- Cools the processor module of a household robot, which turns up to 2.5 W into heat.
- Sits on the module's metal shield: flat, 19 × 19 mm. Datum: the top of this shield.
- The underside of the robot's deck lies 13.5 mm above it. Toward the robot's front left, from 2 mm inside the shield's corner outward, a ledge comes down to 11.7 mm.
- The air in there is closed in and nearly still, at up to 40 °C. The module's board also takes up heat.
- The module is soldered at its edges, so the part should be light and need no screws through the board.
- The robot drives over sills, so it gets shaken.
- 300,000 a year.

In still air, surface counts. A comb section gives it cheaply: the aluminium is extruded as a long bar, sawn to 24 mm and tumbled, with no machining.

The sink is 24 × 24 mm and overhangs the shield by 2.5 mm all round. It is 9 mm high, which leaves 4.5 mm under the deck for warm air to get away, and 2.7 mm where one corner reaches under the ledge. Seven fins of 1.2 mm stand on a 2 mm base with gaps of 2.6 mm.

This makes about 3,200 mm² of surface, against 576 for a bare plate. But in gaps of 2.6 mm the warm layers on facing fins merge, and still air hardly moves. Little more than the outside counts: the top and four sides of 24 × 9 mm, or 1,440 mm². At 10 W/m²K this sheds about 0.014 W per degree, or 0.6 W at 40 K above the air. That is only a quarter of the heat; the board's copper has to take the rest, and the temperature must be measured, both with this comb and with one of five fins, whose gaps are 4.5 mm. At 7 g the sink can simply be bonded to the shield.

The part in build123d (millimetres):

```python
"""Heat sink."""

from functools import cache
from build123d import *

DRAFT = 0.6
SINK = (24, 24, 9)
SINK_FINS = 7


def outline(*corners):
    """A closed outline through (x, y); a third number rounds that corner."""
    with BuildSketch() as sketch:
        with BuildLine():
            Polyline(*[corner[:2] for corner in corners], close=True)
        make_face()
        for x, y, radius in (corner for corner in corners if len(corner) == 3):
            fillet(sketch.vertices().sort_by_distance((x, y, 0))[0], radius)
    return sketch.sketch


def prisms(sketches, z0, z1, draft=DRAFT, on=Plane.XY, blend=0):
    """Sketches, at their true size at z0, drawn out to z1 and narrowing by the draft on the way; blend rounds the edges at z1."""
    solids = []
    for face in (face for sketch in (sketches if isinstance(sketches, list) else [sketches]) for face in sketch.faces()):
        solid = extrude(Pos(0, 0, z0) * face, abs(z1 - z0), (0, 0, z1 - z0), mode=Mode.PRIVATE).solid()
        if draft:
            solid = solid.draft([side for side in solid.faces() if abs(side.normal_at().Z) < 0.5], Plane((0, 0, z0), z_dir=(0, 0, z1 - z0)), draft)
        if blend:
            solid = solid.fillet(blend, solid.faces().sort_by(Axis.Z)[-1 if z1 > z0 else 0].edges())
        solids.append(on.location * solid)
    return solids


def pad(sketches, z0, z1, draft=DRAFT, on=Plane.XY, blend=0):
    add(prisms(sketches, z0, z1, draft, on, blend))


def sink_section():
    """An extruded comb, across by up."""
    width, _, height = SINK
    pitch = (width - 1.2) / (SINK_FINS - 1)
    gaps = [k * pitch - width / 2 + 1.2 for k in range(SINK_FINS - 1)][::-1]
    return [(-width / 2, 0), (width / 2, 0), (width / 2, height), *[corner for x in gaps for corner in ((x + pitch - 1.2, height), (x + pitch - 1.2, 2), (x, 2), (x, height))], (-width / 2, height)]


@cache
def make_heat_sink():
    with BuildPart() as sink:
        pad(outline(*sink_section()), -SINK[1] / 2, SINK[1] / 2, 0, Plane.YZ)
    return sink.part


result = make_heat_sink()
```
